- Collects a robot vacuum's dirt: at least 350 ml, 0.2 kg. The owner lifts it out and must see how full it is.
- Datum: robot's centre at floor level; x left, y rearward, z up.
- Well: floor z 16. At z 72 it spans x ±95.9, y −28.7 to 50.9; at z 16, x ±94.9, y 3.6 to 44.0. Recesses, open at the top, take the lid's hinges (x ±72 to ±90, back to y 58, floor z 62) and its catches (x ±51 to ±69, forward to y −31, floor z 58.1).
- Air ports, 72 × 20: inlet in the sloping front, centred x 0, z 41.7; outlet in the back, x 31, z 38. Foam gaskets press round both.
- Filter 96 × 50 × 10 and a 2 thick wedged screen slide down inside the back; the filter's seal needs a 1 mm gap.
- Lid: underside z 69.5, seal gap 1. Hinge pins, 2 mm, at y 53, z 68.5, in knuckles centred at x ±84.3. Two catch tongues, 10.5 wide, at x ±60, hook at z 61.5, y −28.2.
- Up to 2,700 Pa suction.
- 100,000 a year.

Clear PC shows the dirt and survives being knocked against a waste bin. The tub follows the well with 0.4 mm of room. Its front leans 30° and its back 7°, so it drops in freely and meets the gaskets only at the end. About 430 ml remains beside the filter.

Walls are 2.3 mm thick, and 1.3 mm at the thinnest. At 2,700 Pa, a 50 mm span of the thinnest wall would see 3 MPa (0.75 × 0.0027 × 50² / 1.3²).

Both ports are formed where the mould halves meet across the leaning walls. The back leans too little for that, so it thins to 1.3 mm over the outlet. Only the hinge lugs' holes need slides.

Two full-height guides hold the filter. The screen's wedges bear on their lips and press the filter on its seal, even with the lid open. Paired noses on the front take the lid's catches.

CAD program (CadQuery, mm):

```python
"""Bin."""

import cadquery as cq
from math import cos, radians, sin, tan

DRAFT = 0.75
RIB = 1.8
GATE_ROOM = (10, 0.7)  # a hollow in the face that lies against a gate, for its stub
GEAR_PIN = 2
ROLLER_Y = -28
ROLLER_Z = 19
BIN_HALF, BIN_REAR, BIN_Z, BIN_TOP, BIN_WALL = 95.5, 50.5, 16, 72, 2.3
BIN_FRONT, FRONT_LEAN, REAR_LEAN, SIDE_LEAN = 26.3, 30, 7, 1  # its front face from the roller's axis; slopes of its walls
PORT = (72, 20)
PORT_LIP = 1.3  # the bin's back thins to this over its outlet, so that the shut-off leans
THIN_SEAL_GAP = 1
BIN_LID_Z = BIN_TOP - 2.5
BIN_RIM = BIN_LID_Z - THIN_SEAL_GAP
BIN_HINGE = (53, BIN_RIM)
KNUCKLE_X = 84.3
KNUCKLE_T = 3
KNUCKLE_R = 2.3
CATCHES = (60, -60)
CATCH_WIDE = 10.5
CATCH_Y = -28.2
CATCH_UNDER = 61.5
THROAT_UP = 11
OUTLET_X, OUTLET_Z = 31, 38
FILTER = (96, 50, 10)
MESH_T = 2
GUIDE_LIP, GUIDE_ROUND, GUIDE_DRAFT = (5, 2.4), 0.8, 0.6  # lips of the filter's guides, and the round at their root


def lean(height, draft=DRAFT):
    return abs(height) * tan(radians(draft))


def tapered(wide, long, at, height, draft=DRAFT):
    """A block that hangs down from the middle of its top, and narrows downward by the draft."""
    top = cq.Plane(origin=at, xDir=(1, 0, 0), normal=(0, 0, -1))
    return cq.Workplane(top).rect(wide, long).extrude(height, taper=draft)


def fin(profile, x, thick, root, tip, draft=0.6):
    """An upright plate along y with this profile of (y, z); it thins from its root's height to its tip's."""
    plate = cq.Workplane("YZ", origin=(x, 0, 0)).polyline(profile).close().extrude(thick, both=True)
    return plate.intersect(tapered(thick, 400, (x, 0, root), root - tip, draft))


def front_face():
    """The bin's sloping front: its origin is the inlet's middle, z points into the bin."""
    c, s = cos(radians(FRONT_LEAN)), sin(radians(FRONT_LEAN))
    origin = (0, ROLLER_Y + BIN_FRONT * c - THROAT_UP * s, ROLLER_Z + BIN_FRONT * s + THROAT_UP * c)
    return cq.Plane(origin=origin, xDir=(-1, 0, 0), normal=(0, c, s))


def rear_face():
    """The bin's back: its origin is the outlet's middle, z points into the bin."""
    return cq.Plane(
        origin=(OUTLET_X, rear_y(OUTLET_Z), OUTLET_Z),
        xDir=(1, 0, 0),
        normal=(0, -cos(radians(REAR_LEAN)), sin(radians(REAR_LEAN))),
    )


def front_y(z, grow=0):
    return ROLLER_Y + (BIN_FRONT - grow - (z - ROLLER_Z) * sin(radians(FRONT_LEAN))) / cos(radians(FRONT_LEAN))


def rear_y(z, grow=0):
    return BIN_REAR + grow / cos(radians(REAR_LEAN)) - (BIN_TOP - z) * tan(radians(REAR_LEAN))


def bin_outline(z, grow):
    """The bin's outline at this height."""
    half = BIN_HALF + grow - (BIN_TOP - z) * tan(radians(SIDE_LEAN))
    front, rear = front_y(z, grow), rear_y(z, grow)
    corners = [(-half, front), (half, front), (half, rear), (-half, rear), (-half, front)]
    return cq.Sketch().polygon(corners).vertices().fillet(6 + grow).reset().moved(cq.Location((0, 0, z)))


def hopper(grow, z0, z1, edge):
    """The bin's wedge, larger all round by grow; its lower edge is rounded."""
    wedge = cq.Workplane().placeSketch(bin_outline(z0, grow), bin_outline(z1, grow)).loft(ruled=True)
    return wedge.faces("<Z").edges().fillet(edge)


MESH_FOOT = -FILTER[1] / 2 - lean(FILTER[2], REAR_LEAN)
FILTER_UP = 4.8  # the filter's middle lies this far above the outlet's
LUG_X = KNUCKLE_X + KNUCKLE_T + 0.15


def guide_outline(side, z, floor, toe):
    """Section of one of the filter's guides at this height."""
    x = OUTLET_X + side * (FILTER[0] / 2 + 0.15)
    less = lean(z - floor + 0.5, GUIDE_DRAFT)
    lip = toe.y + lean(toe.z - floor + 0.5, GUIDE_DRAFT)
    inner, outer, edge = x + side * less, x + side * (2.2 - less), x + side * (less - GUIDE_LIP[0])
    back = rear_y(z, -0.5)
    corners = [
        (outer, back),
        (inner, back),
        (inner, lip - less),
        (edge, lip - less),
        (edge, lip - GUIDE_LIP[1] + less),
        (outer, lip - GUIDE_LIP[1] + less),
        (outer, back),
    ]
    root = cq.selectors.NearestToPointSelector((inner, lip - less, 0))
    return cq.Sketch().polygon(corners).vertices(root).fillet(GUIDE_ROUND).reset().moved(cq.Location((0, 0, z)))


def make_bin():
    floor = BIN_Z + BIN_WALL
    toe = rear_face().toWorldCoords((0, FILTER_UP + MESH_FOOT, BIN_WALL + THIN_SEAL_GAP + FILTER[2] + MESH_T))
    tub = hopper(0, BIN_Z, BIN_RIM, 1.5 * BIN_WALL).cut(hopper(-BIN_WALL, floor, BIN_RIM, BIN_WALL / 2))
    for face in (front_face(), rear_face()):
        tub = tub.cut(cq.Workplane(face).workplane(offset=-0.3).rect(*PORT).extrude(BIN_WALL + 0.6))

    # Thins the leaning back from the inside toward its port's top edge
    edge = rear_face().toWorldCoords((0, PORT[1] / 2, PORT_LIP))
    tub = tub.cut(tapered(PORT[0] + 1 + 2 * lean(11), 4 + 2 * lean(11), (edge.x, edge.y - 2, edge.z + 11), 11))

    # Guides of full height; the mesh's two wedges bear on their lips and press the filter on its seal
    for side in (1, -1):
        ends = [guide_outline(side, z, floor, toe) for z in (floor - 0.5, BIN_RIM)]
        tub = tub.union(cq.Workplane().placeSketch(*ends).loft(ruled=True))
        # The guide's outer side, along the floor and up the back, and the front of its lip
        half, lip_y = FILTER[0] / 2, toe.y - GUIDE_LIP[1]
        outer_side = cq.selectors.BoxSelector(
            (OUTLET_X + side * (half + 1.5), toe.y, floor - 0.1),
            (OUTLET_X + side * (half + 2.7), BIN_REAR, BIN_RIM - 1),
        )
        lip_front = cq.selectors.BoxSelector(
            (OUTLET_X + side * (half - 3), lip_y - 0.3, floor - 0.1),
            (OUTLET_X + side * half, lip_y + 0.3, floor + 0.1),
        )
        tub = tub.edges(outer_side + lip_front).fillet(BIN_WALL / 2)

    # A shallow dish in the floor, for the sprue of the piece that lies against it
    wide, deep = GATE_ROOM
    dish = cq.Solid.makeCone(
        wide / 2, wide / 2 + lean(deep, 60), deep, pnt=cq.Vector(OUTLET_X, toe.y + MESH_T, floor - deep)
    )
    tub = tub.cut(cq.Workplane(obj=dish))

    # Lugs of the lid's hinges, and two noses for each of its catches
    y, z = BIN_HINGE
    for side in (1, -1):
        lug = [(rear_y(z, -1), z), (y + KNUCKLE_R - 0.1, z), (y + 1.5, z - 1.6), (rear_y(z - 6, -1), z - 6)]
        tub = tub.union(fin(lug, side * LUG_X, KNUCKLE_T, z, z - 6))
        knuckle = cq.Workplane("YZ", origin=(side * LUG_X, y, z)).circle(KNUCKLE_R).extrude(KNUCKLE_T / 2, both=True)
        tub = tub.union(knuckle)
    tub = tub.cut(cq.Workplane("YZ", origin=(0, y, z)).circle((GEAR_PIN + 0.2) / 2).extrude(BIN_HALF, both=True))
    nose = [
        (CATCH_Y + 0.2, z),
        (CATCH_Y + 0.3, CATCH_UNDER),
        (front_y(CATCH_UNDER, -1), CATCH_UNDER),
        (front_y(z, -1), z),
    ]
    for x in CATCHES:
        for side in (1, -1):
            tub = tub.union(fin(nose, x + side * (CATCH_WIDE / 2 - 1.5), RIB, z, CATCH_UNDER))
    return tub


result = make_bin()
```
